A 1.6 mm retrieval cord, and the 0.8 mm tether of a cap, are tied to this eye on top of a pool cleaning robot. The eye is put in from below through a 14.3 x 4.3 mm slot in a 3 mm plastic deck; taking the deck's upper face as zero, a rib of the housing beneath runs under the slot 6.1 mm down and can back the part. Someone may snatch the robot out full of water by the cord, which pulls upward with 130 N, and 40,000 eyes a year will live in sun and chlorinated water.

The pull is upward, so the eye needs no screw: a foot wider than the slot bears against the deck from below. The foot is 18 mm wide and 3 mm high. Its two shoulders bear on about 15 mm², which gives 130 / 15 = 9 MPa. Each carries 65 N about 1.1 mm out from the blade, which bends its root, 4 mm thick and 3 mm high, at 65 x 1.1 / (4 x 3² / 6) = 12 MPa. It ends 0.1 mm over the rib, so the eye cannot drop when the cord is slack.

Acetal is tough and smooth, and hardly takes up water. Sun and chlorine attack the plain grade, so the eye is moulded in a black, UV-stabilised copolymer. Chlorine still roughens its surface over the years; nominal stresses of up to 12 MPa in its sections, against a yield of about 60 MPa, leave room for that. The blade is 4 mm thick and rises 15.5 mm above the deck, narrowing to a round top. The 3.6 mm hole passes both cords. Sharp rims would chafe the retrieval cord where it bends under load, so both have a 0.8 mm radius. Beside the hole about 3 mm of material remains on each side; the radii take 0.3 mm² from each section of 3 x 4 = 12 mm², so the stress is 130 / (2 x 11.7) = 5.6 MPa.

Both faces draft from the middle plane, where the mould parts. The gate is on the foot, out of sight.

CAD program (CadQuery, mm):

```python
"""Cord eye, drawn lying flat: Y is the height above the deck's upper face, and Z runs through the blade's thickness from its middle plane."""

import cadquery as cq

WALL = 3
DRAFT = 1
EYE_W = 14
EYE_H = 15.5
EYE_T = 4
RIM_R = 0.8  # rounds the hole's rims, over which the loaded cord bends

half = EYE_W / 2
outline = (
    cq.Sketch()
    .polygon([
        (-half - 2, -2 * WALL),
        (half + 2, -2 * WALL),
        (half + 2, -WALL),
        (half, -WALL),
        (half, 1),
        (3.4, EYE_H),
        (-3.4, EYE_H),
        (-half, 1),
        (-half, -WALL),
        (-half - 2, -WALL),
        (-half - 2, -2 * WALL),
    ])
    .vertices(">Y")
    .fillet(3.6)
    .reset()
)

hole = cq.Workplane("XY", origin=(0, EYE_H - 5.5, 0)).circle(3.6 / 2).extrude(3, both=True)

eye = (
    cq.Workplane("XY")
    .placeSketch(outline)
    .extrude(EYE_T / 2, taper=DRAFT)
    .mirror("XY", union=True)
    .cut(hole)
)
eye = eye.faces("%CYLINDER").edges("%CIRCLE").fillet(RIM_R)

result = eye
```
